Each output lead of a solar module starts in a box bonded to the backsheet, which must stay sealed to IP68 outdoors for 25 years at -40 to +85 °C and stop a 100 N tug before the joint. From the box's centre, ribbon tails rise through a 12 mm hole to two 0.8 mm terminals, together 78 x 33 mm, with 2.6 mm holes at ±33 by ±12 mm; they carry a diode 4.5 mm high, reach an estimated 132 °C at these holes at worst (47 K over a module at 85 °C), and are potted. A 5.7 mm cable with a 2.6 mm core leaves lengthwise off a terminal's face, under a clamp 11 mm wide with 30° flanks and a 0.6 mm ridge; the lid's four loops catch at ±30 mm, the frame leaves 22 mm of depth, 1500 V asks for 10.4 mm of bonded floor round live parts, and a year takes 1,000,000 boxes.

Sealing, heat and cable pull shape this box. Injection moulding in flame-retardant PC forms posts, saddle and lid barbs in one shot, with walls near 2 mm and 1° draft.

The floor's 76 x 13 mm window admits the tails and a welding electrode for the cable. At least 11.4 mm of floor remains round it to bond, and 0.8 mm feet set the silicone's thickness.

Bosses hold the terminals 1.2 mm above the floor, so potting runs beneath. Four 2.4 mm posts are melted into 4 mm heads over them. PC softens near 147 °C, only 15 K above the estimate, so this needs testing. The 14 mm height allows 3 mm of potting over the diode.

A saddle at the end wall holds the cable's axis 1.3 mm above the terminal, so the core lies on it. Three ribs bite (5.7 - 5)/2 = 0.35 mm into the jacket. Above, a notch with a 0.3 mm groove locates the clamp.

The part in CadQuery (millimetres):

```python
"""Cable box. An outer box: a notch in one end opens onto the cable's saddle. A groove in both locates the clamp and takes its melt."""

import cadquery as cq
from math import atan, degrees, radians, tan

BOX_L, BOX_W, BOX_H, BOX_R, BOX_WALL, FLOOR_R, DRAFT = 100, 40, 14, 4, 2, 0.5, 1
BED_T = 0.8
FOOT_D = 2
WINDOW_L = 76
WINDOW_W = 13
SEAT, PAD_X = 3.2, 20  # bosses and pads under the terminals
POST_X, POST_Y, POST_D, POST_TIP, POST_H, BOSS_D, HEAD_D, HEAD_H = 33, 12, 2.4, 1.6, 4, 3.6, 4, 1
BARB_X, BARB_L, BARB_H, BARB_OUT = 30, 5, 2.5, 0.8
LEAD_IN = 0.8
SADDLE_L, SADDLE_W, CLAMP_T, NOTCH_ANGLE = 12, 11, 1.8, 30
SEAM_X = BOX_L / 2 - 0.9
SEAM_Y = 4.2
GROOVE = (1.2, 0.3)
CABLE_D, CORE_D, GRIP_D, GRIP_W, GRIP_PITCH = 5.7, 2.6, 5, 1.2, 3
TERMINAL_T = 0.8
PARTING = SEAT + TERMINAL_T + CORE_D / 2  # the cable's axis lies in the parting
SADDLE_X = BOX_L / 2 - BOX_WALL + SADDLE_L / 2
NOTCH_TOP = SADDLE_W / 2 + (BOX_H - PARTING) * tan(radians(NOTCH_ANGLE))
POSTS = [(i * POST_X, j * POST_Y) for i in (-1, 1) for j in (-1, 1)]
PADS = [(i * PAD_X, j * POST_Y) for i in (-1, 1) for j in (-1, 1)]


def rounded_block(length, width, radius, z, height, taper):
    """A drafted block with rounded corners, its full size at z."""
    outline = cq.Sketch().rect(length, width).vertices().fillet(radius)
    return cq.Workplane("XY", origin=(0, 0, z)).placeSketch(outline).extrude(height, taper=taper)


def box_room():
    """The inside of a box, and the window in its floor for the tails and the lower welding electrode."""
    room = rounded_block(
        BOX_L - 2 * BOX_WALL, BOX_W - 2 * BOX_WALL, BOX_R - BOX_WALL, BOX_H, BOX_WALL - BOX_H, DRAFT
    )
    room = room.faces("<Z").edges().fillet(BOX_WALL / 2)
    window = rounded_block(WINDOW_L, WINDOW_W, BOX_WALL, BOX_WALL, -BOX_WALL, DRAFT)
    # the rim's lead-in for the lid
    rim = rounded_block(
        BOX_L - 2 * (BOX_WALL - LEAD_IN),
        BOX_W - 2 * (BOX_WALL - LEAD_IN),
        BOX_R - BOX_WALL + LEAD_IN,
        BOX_H,
        -BOX_WALL,
        45,
    )
    return room.union(window).union(rim)


def cable_seat():
    """The room of the cable between saddle and clamp; three ribs bite into its jacket."""
    middle = cq.Workplane("YZ", origin=(SADDLE_X, 0, PARTING))
    seat = middle.circle(CABLE_D / 2).extrude(SADDLE_L / 2 + BOX_WALL, both=True)
    for x in (-GRIP_PITCH, 0, GRIP_PITCH):
        rib = cq.Workplane("YZ", origin=(SADDLE_X + x, 0, PARTING)).circle(CABLE_D).extrude(GRIP_W / 2, both=True)
        seat = seat.cut(rib)
    core = cq.Workplane("YZ", origin=(SADDLE_X, 0, PARTING)).circle(GRIP_D / 2).extrude(SADDLE_L / 2, both=True)
    return seat.union(core)


def make_diode_box(staked=True):
    """The box before its saddle, notch and groove are made. Its posts are moulded tapered and melted over the terminals."""
    upper = rounded_block(BOX_L, BOX_W, BOX_R, PARTING, BOX_H - PARTING, DRAFT)
    lower = rounded_block(BOX_L, BOX_W, BOX_R, PARTING, -PARTING, DRAFT)
    box = upper.union(lower).faces("<Z").edges().fillet(FLOOR_R)
    box = box.cut(box_room())

    # feet that keep the bed its thickness
    box = box.union(cq.Workplane("XY").pushPoints(POSTS).circle(FOOT_D / 2).extrude(-BED_T))

    # supports of the terminals
    box = box.union(
        cq.Workplane("XY", origin=(0, 0, BOX_WALL))
        .pushPoints(POSTS + PADS)
        .circle(BOSS_D / 2)
        .extrude(SEAT - BOX_WALL, taper=DRAFT)
    )

    box = box.union(
        cq.Workplane("XY", origin=(0, 0, SEAT)).pushPoints(POSTS).circle(POST_D / 2).extrude(TERMINAL_T)
    )
    tips = cq.Workplane("XY", origin=(0, 0, SEAT + TERMINAL_T)).pushPoints(POSTS)
    if staked:
        tips = tips.circle(HEAD_D / 2).extrude(HEAD_H)
    else:
        tips = tips.circle(POST_D / 2).extrude(POST_H, taper=degrees(atan((POST_D - POST_TIP) / 2 / POST_H)))
    box = box.union(tips)

    for x in (-BARB_X, BARB_X):  # ramped barbs for the lid
        barb = (
            cq.Workplane("YZ", origin=(x, 0, PARTING))
            .polyline(
                [
                    (BOX_W / 2 - BARB_OUT, 0),
                    (BOX_W / 2 + BARB_OUT, 0),
                    (BOX_W / 2 + BARB_OUT, BARB_OUT),
                    (BOX_W / 2 - BARB_OUT, BARB_OUT + BARB_H),
                ]
            )
            .close()
            .extrude(BARB_L / 2, both=True)
        )
        box = box.union(barb).union(barb.mirror("XZ"))
    return box


def half_shell(way):
    """The saddle (way = -1) or the clamp (1) round the cable, before its seat is sunk."""
    return (
        cq.Workplane("XY", origin=(SADDLE_X, 0, PARTING))
        .rect(SADDLE_L, SADDLE_W)
        .extrude(way * (CABLE_D / 2 + CLAMP_T), taper=DRAFT)
        .faces(">Z" if way > 0 else "<Z")
        .edges("|X")
        .fillet(CABLE_D / 2)
    )


def notch():
    """A V through the box's end, down to the saddle."""
    return (
        cq.Workplane("YZ", origin=(BOX_L / 2, 0, 0))
        .polyline([(-SADDLE_W / 2, PARTING), (SADDLE_W / 2, PARTING), (NOTCH_TOP, BOX_H), (-NOTCH_TOP, BOX_H)])
        .close()
        .extrude(2 * BOX_WALL, both=True)
    )


def seam(wide, high):
    """A V-shaped bead across the notch's floor, up both its flanks and along both lands of the saddle."""
    foot, tip = (SEAM_X, SADDLE_W / 2, PARTING), (SADDLE_X + SADDLE_L / 2, SEAM_Y, PARTING)
    runs = [((SEAM_X, 0, PARTING), foot), (foot, (SEAM_X, NOTCH_TOP, BOX_H)), ((SEAM_X, SEAM_Y, PARTING), tip)]
    bead = cq.Workplane("XY")
    for start, end in runs:
        way = cq.Vector(*end) - cq.Vector(*start)
        across = (1, 0, 0) if way.y else (0, 1, 0)
        run = (
            cq.Workplane(cq.Plane(origin=start, xDir=across, normal=way))
            .polyline([(wide / 2, 0), (0, high), (-wide / 2, 0), (0, -high)])
            .close()
            .extrude(way.Length + high)
        )
        bead = bead.union(run)
    return bead.union(bead.mirror("XZ"))


staked = True

box = make_diode_box(staked).union(half_shell(-1))
box = box.cut(notch()).cut(seam(*GROOVE)).cut(cable_seat())

result = box
```
